- Joins one pad position on an upright circuit board to one plated hole in the card below, without solder.
- Datum: z = 0 on the card's face, on the hole's axis.
- Card: hole 0.46 ±0.05 mm, at least 1.4 mm deep.
- Board: 0.40 ±0.04 mm thick, pushed down from above; lower edge stops at z = 2.7. Both faces have pads, to be pressed with 0.45 N or more each.
- Sits in a moulded plastic floor whose top is at z = 4.0, and goes in from below. The floor lies on the card. From below it has a groove 0.4 mm deep, then an opening of 1.04 mm across the board by 0.20 mm along it up to z = 0.95, then a pocket of 1.06 by 0.45 mm.
- Neighbours: 1.80 mm away across the board, 1.35 mm along it, insulated for 50 V.
- Pressing into the card takes up to 15 N, which the plastic must pass on; in service the card pulls down with up to 2.4 N.
- Carries 2.1 A at -55 to 105 °C.
- 5.6 million a year.

At 5.6 million a year this has to be a flat stamping with no bends: 0.2 mm phosphor bronze from a progressive die, plated on the reel.

The fork's free gap is 0.16 mm, so the board bends each prong 0.12 mm. At an estimated 5.7 N/mm that gives 0.68 N, and 0.51 N with the thinnest board and a gap 0.02 mm too wide. But phosphor bronze loses about a tenth of its force in 1000 h at 105 °C. A gap of 0.18 mm would then keep 0.41 N in that worst case, short of the 0.45 N; 0.16 mm keeps 0.46 N. That is only 0.01 N to spare on an estimated stiffness, so the force must also be measured on the first stampings. The prongs taper towards the tip to even out the stress.

Below, an eye 0.56 mm wide with a 0.22 mm slot squeezes into the hole. In the smallest hole its corners close by 0.20 mm, so the slot stays just open. The solid ends are at most 0.407 mm across corners and pass 0.41 mm.

Shoulders 1.52 mm wide take the 15 N on 0.096 mm² of plastic, 156 MPa, and leave 0.28 mm to the next contact. Barbs standing out 0.07 mm a side are to resist the 2.4 N pull. They plough their own way in from below, so they hold only by friction and by the plastic that springs back under them, and no sum shows that this is enough. Sample contacts pressed into moulded floors must each be pulled with 2.4 N and stay put.

The part in CadQuery (millimetres):

```python
"""Contact. Lying flat, as stamped: a fork that pinches the board, a barbed shank, shoulders, an eye-of-the-needle tail.

Here y is the brief's z, and the hole's axis runs at mid-thickness, x = 0 and z = 0.1.
"""

import math

import cadquery as cq

OPENING_TOP = 0.95  # of the opening that a shank fills
GROOVE_D = 0.4
STRIP_T = 0.2
TAIL_L, NECK_TOP = 1.41, 0.1
TAIL_W = 0.35
TIP_W, TIP_L = 0.16, 0.2  # lead-in for the card's hole
EYE_W, EYE_L, EYE_Z, EYE_FLAT = 0.56, 1.04, -0.6, 0.2
EYE_SLOT_W, EYE_SLOT_END = 0.22, 0.04  # the slot is as long as the swelling
SHOULDER_W, FORK_W = 1.52, 1.04  # the shoulders take the card's push on the tail into the plastic floor
BARB_Z, BITE = 0.75, 0.07  # the barbs hold the plastic floor down
ROOT_W, ROOT_Z, THROAT_W, THROAT_Z = 0.3, 0.75, 0.42, 1.7
FORK_TOP, FORK_TOP_W, MOUTH_W = 3.84, 0.74, 0.5
PINCH, PINCH_Z = 0.16, 3.55  # the free gap, +-0.02: the board bends each prong 0.12 aside, for 0.7 N


def mirrored(right):
    """A whole outline from the corners (x, y, radius) of its right side."""
    return right + [(-x, y, r) for x, y, r in reversed(right)]


def swelling(width, end):
    """One side of the eye, or of its slot, from the lower end up."""
    return [(end / 2, EYE_Z - EYE_L / 2), (width / 2, EYE_Z - EYE_FLAT / 2), (width / 2, EYE_Z + EYE_FLAT / 2), (end / 2, EYE_Z + EYE_L / 2)]


def contact_outline():
    """Up the right side from the tail's tip, down into the fork, and back mirrored."""
    tail, shoulder, fork, throat, pinch = TAIL_W / 2, SHOULDER_W / 2, FORK_W / 2, THROAT_W / 2, PINCH / 2
    return mirrored([
        (TIP_W / 2, -TAIL_L, 0), (tail, TIP_L - TAIL_L, 0.1),  # tip
        *[(x, y, 0.3) for x, y in swelling(EYE_W, TAIL_W)], (tail, NECK_TOP, 0.08),  # eye and neck
        (shoulder, NECK_TOP, 0.08), (shoulder, GROOVE_D, 0), (fork, GROOVE_D, 0),  # shoulder
        (fork, BARB_Z, 0.05), (fork + BITE, BARB_Z, 0), (fork, OPENING_TOP, 0.3),  # barb
        (FORK_TOP_W / 2, FORK_TOP, 0.05), (MOUTH_W / 2, FORK_TOP, 0.05),  # prong, tapered for an even stress
        (pinch, PINCH_Z + 0.05, 0.15), (pinch, PINCH_Z - 0.05, 0.15), (throat, PINCH_Z - 0.35, 0.3),  # contact point
        (throat, THROAT_Z, 1), (ROOT_W / 2, ROOT_Z, 0.14)])


def eye_slot():
    return mirrored([(x, y, 0.3 if x > EYE_SLOT_END else 0.02) for x, y in swelling(EYE_SLOT_W, EYE_SLOT_END)])


def rounded(corners):
    """A closed profile through the corners (x, y, radius), each rounded to its radius."""
    points = [cq.Vector(x, y, 0) for x, y, _ in corners]
    profile = cq.Workplane("XY")
    for i, (_, _, radius) in enumerate(corners):
        corner = points[i]
        back = (points[i - 1] - corner).normalized()
        ahead = (points(i + 1) if callable(points) else points[(i + 1) % len(points)]) - corner
        ahead = ahead.normalized()
        half = back.getAngle(ahead) / 2
        setback = radius / math.tan(half)
        start, end = corner + back * setback, corner + ahead * setback
        profile = profile.lineTo(start.x, start.y) if i else profile.moveTo(start.x, start.y)
        if radius:
            middle = corner + (back + ahead).normalized() * (radius / math.sin(half) - radius)
            profile = profile.threePointArc((middle.x, middle.y), (end.x, end.y))
    return profile.close()


result = rounded(contact_outline()).extrude(STRIP_T).cut(rounded(eye_slot()).extrude(STRIP_T))
```
